- Side plate of the cradle in a 5 kg camera head, on the side without a motor. It tilts on a fixed trunnion.
- Datum: the tilt axis, on the plate's inner face; y to the back, z up.
- Bearing 25 x 37 x 7, flush with the outer face. A 25 mm journal passes through.
- Two camera shelves, 50 mm deep and 8 thick, butt against the inner face at y = -20, z = -48 and 86, with M4 threads 15 mm either side of their middle. A tie bar does so at (70, -49), M4.
- An encoder head sits inside at z = 28, with M3 screws at y = ±11.
- The front cover rests on the top edge at z = 90, the back cover on the rear edge at y = 97. Each has one screw into that edge, 5 mm out from the inner face: M4 at y = -20 for the front cover, M3 at z = 50 for the back cover. Inside, the back cover is rounded below to R53 about (44, -42).
- The side cover lies 15 mm out, and curves in below z = -43 at R52.
- Sideways knocks of 100 N. Ten a year.

Only the bearing seat needs accuracy here, so the outline is laser-cut from 10 mm 6061-T6 plate and just the seat is bored on the mill.

The seat is 36.98 mm for a press fit and 7 mm deep from outside. That leaves a 3 mm ledge with a 34 mm hole, against which a sideways knock presses the bearing.

The plate runs from y = -45 to 97 and from z = -58 to 90, so it meets the shelves' front edges and both covers. Its lower back corner is rounded to 14 mm to follow the cover. Screws for shelves and tie bar pass through 4.5 mm holes. The covers' screws go into the edges, M4 on top and M3 behind, where 10 mm of plate leaves metal round the threads.

Two windows lighten it. With no motor to carry, the one behind the bearing can be 48 x 70 mm, which saves 90 g. Two M3 threads hold the encoder.

The part in build123d (millimetres):

```python
"""Idle cheek."""

from build123d import *

UP = (0, 0, 1)
RIGHT = (1, 0, 0)
BACK = (0, 1, 0)
SIDES = (1, -1)
PITCH = {3: 0.5, 4: 0.7, 5: 0.8, 6: 1.0, 8: 1.25}
CLEAR = {3: 3.4, 4: 4.5, 5: 5.5, 6: 6.6, 8: 9.0}


def pair(x, y):
    return [(x, y), (-x, y)]


SKIN = 3
TILT_BEARING = (25, 37, 7)
TILT_BORE = TILT_BEARING[1] - 0.02
READ_HEAD_SCREWS = pair(11, 0)
TILT_READ_R = 28
HEAD_BACK = 100
CHEEK_T = 10
CHEEK_FRONT = -45
CHEEK_LOW = -58
CHEEK_TOP = 90
CHEEK_BORE = 34
SHELF_D, SHELF_T, SHELF_SCREW_Y = 50, 8, 15
SHELF_Y, SHELF_Z = CHEEK_FRONT + SHELF_D / 2, (-52, CHEEK_TOP - SHELF_T)
FACE_SCREW_Y = SHELF_Y
BACK_SCREW_Z = 50
BALANCE_AT = (70, -49)


def facing(point, way, across=None):
    """A place at point whose z looks along way."""
    return Plane(point, x_dir=across, z_dir=way).location


def holes(d, points, way, depth, mode=Mode.SUBTRACT):
    """Plain holes in a face that looks along way."""
    with Locations(*[facing(p, way) for p in points]):
        Cylinder(d / 2, depth, align=(Align.CENTER, Align.CENTER, Align.MAX), mode=mode)


def chamfered(corners):
    """The points (radius, height) of a turned outline, with its chamfers."""
    points, out = [Vector(c[0] / 2, c[1]) for c in corners], []
    for k, (corner, p) in enumerate(zip(corners, points)):
        beside = (points[k - 1], points[(k + 1) % len(points)])
        out += [p + (q - p).normalized() * corner[2] for q in beside] if len(corner) > 2 else [p]
    return [(round(p.X, 4), round(p.Y, 4)) for p in out]


def turned(corners):
    with BuildPart() as part:
        with BuildSketch(Plane.XZ):
            Polygon(*chamfered(corners), align=None)
        revolve(axis=Axis.Z)
    return part.part


def cut_at(tool, points, way):
    with Locations(*[facing(p, way) for p in points]):
        add(tool, mode=Mode.SUBTRACT)


def blind_threads(size, points, way, depth):
    """Tapped holes, drilled two pitches deeper than their thread."""
    core, end = round(size - PITCH[size] + 0.01, 1), depth + 2 * PITCH[size]
    cut_at(turned([(0, 0), (size, 0), (size, -depth), (core, -depth), (core, -end), (0, -end - 0.3 * core)]), points, way)


def lead_in(d, points, way, size=0.5):
    cut_at(turned([(0, 0), (d + 2 * size, 0), (d, -size), (0, -size)]), points, way)


def outline(corners):
    """A polygon through (x, y) or (x, y, corner radius)."""
    with BuildSketch() as sketch:
        Polygon(*[c[:2] for c in corners], align=None)
        for c in corners:
            if len(c) > 2:
                fillet(sketch.vertices().sort_by_distance((c[0], c[1], 0))[0], c[2])
    return sketch.sketch


def slab(shape, plane, amount, mode=Mode.ADD):
    """A sketch, extruded from plane along its normal."""
    extrude(plane * shape, amount=amount, dir=plane.z_dir, mode=mode)


def rounded(w, h, r, at=(0, 0)):
    with BuildSketch() as sketch:
        with Locations(at):
            RectangleRounded(w, h, r)
    return sketch.sketch


def cheek(side):
    """A side plate of the cradle, from its inner face outward."""
    way, outer, back = (side, 0, 0), side * CHEEK_T, HEAD_BACK - SKIN
    with BuildPart() as part:
        slab(outline([(CHEEK_FRONT, CHEEK_LOW, 4), (back, CHEEK_LOW, 14), (back, CHEEK_TOP, 6), (CHEEK_FRONT, CHEEK_TOP, 4)]), Plane.YZ, outer)
        slab(rounded(100, 28, 8, (25, 57)), Plane.YZ, outer, Mode.SUBTRACT)
        holes(CHEEK_BORE, [(outer, 0, 0)], way, CHEEK_T)
        holes(TILT_BORE, [(outer, 0, 0)], way, TILT_BEARING[2])
        lead_in(TILT_BORE, [(outer, 0, 0)], way)
        holes(CLEAR[4], [(outer, SHELF_Y + s * SHELF_SCREW_Y, z + SHELF_T / 2) for z in SHELF_Z for s in SIDES] + [(outer, *BALANCE_AT)], way, CHEEK_T)
        blind_threads(4, [(outer / 2, FACE_SCREW_Y, CHEEK_TOP)], UP, 10)
        blind_threads(3, [(outer / 2, back, BACK_SCREW_Z)], BACK, 9)
    return part.part


with BuildPart() as part:
    add(cheek(-1))
    slab(rounded(48, 70, 8, (58, -7)), Plane.YZ, -CHEEK_T, Mode.SUBTRACT)
    holes(3, [(0, u, TILT_READ_R) for u, _ in READ_HEAD_SCREWS], RIGHT, CHEEK_T)

result = part.part
```
